- Lid on the head of a public washfountain; plumbers lift it to reach the sensors.
- y = 0 is the backsplash's front face; the wall is at y = 121 mm.
- The steel head below has plan corners at (0, -207), (±240.8, -173), (±286, 83) and (±286, 121). The lid must hide its upper edge.
- Between them lies a flat 1.5 mm steel tray, cut to follow the lid's outline.
- Two threaded pillars, 1/4-20, stand at (±255, 12), their tops level with the tray's underside.
- People lean on it: 400 N down over the head's front edge.
- Splashes, daily cleaning, 5 to 50 °C. Nothing on top may catch a sleeve or hold dirt.
- Yearly need: 600.

A flat lid at 600 a year needs no mould. I rout it from 12.7 mm mineral-filled acrylic sheet, which is solid right through, so scratches can be sanded out.

The outline follows the head's facets and overhangs it by 12.5 mm at the sides and 18.5 mm at the front. That hides the steel edge and makes the lid 597 mm wide and about 346 mm deep. The 400 N lands over the head's front edge, so the sheet is pressed there more than bent. The corners are rounded at 52 and 76 mm, and the upper edge is eased by 2 mm for forearms.

Two flat-head security screws lie flush in 82 degree countersinks, 13.5 mm across. The countersinks are 3.5 mm deep and leave 9.2 mm of sheet under them. The 7.5 mm holes keep the shanks of the 6.35 mm screws off the acrylic.

CAD program (CadQuery, mm):

```python
"""Cover."""

from math import radians, tan
import cadquery as cq

WALL_Y = 121
SCREW_HOLE = 7.5
COVER_PLAN = (298.5, -225.5, 10, 7)
KINK_Y, HEAD_R, COVER_R = 83, 52, 76
COVER_T = 12.7
COVER_EASE = 2
COVER_SINK = 13.5
SINK_ANGLE = 82
COVER_SCREWS = [(-255, 12), (255, 12)]


def plan(half, nose, side, front):
    """Corners of the head or the cover, from the wall on the left to the wall on the right."""
    side, front = tan(radians(side)), tan(radians(front))
    x = (half - (KINK_Y - nose) * side) / (1 - side * front)
    right = [(x, nose + x * front), (half, KINK_Y), (half, WALL_Y)]
    return [(-x, y) for x, y in right[::-1]] + [(0, nose)] + right


corners = plan(*COVER_PLAN)
nose_y, shoulder_y = corners[3][1], corners[4][1]

cover = (
    cq.Workplane("XY")
    .polyline(corners)
    .close()
    .extrude(COVER_T)
    .edges("|Z")
    .filter(lambda e: abs(e.Center().y - shoulder_y) < 1)
    .fillet(COVER_R)
    .edges("|Z")
    .filter(lambda e: min(abs(e.Center().y - nose_y), abs(e.Center().y - KINK_Y)) < 1)
    .fillet(HEAD_R)
    .faces(">Z")
    .edges()
    .fillet(COVER_EASE)
    .faces(">Z")
    .workplane(origin=(0, 0, 0))
    .pushPoints(COVER_SCREWS)
    .cskHole(SCREW_HOLE, COVER_SINK, SINK_ANGLE)
)

result = cover
```
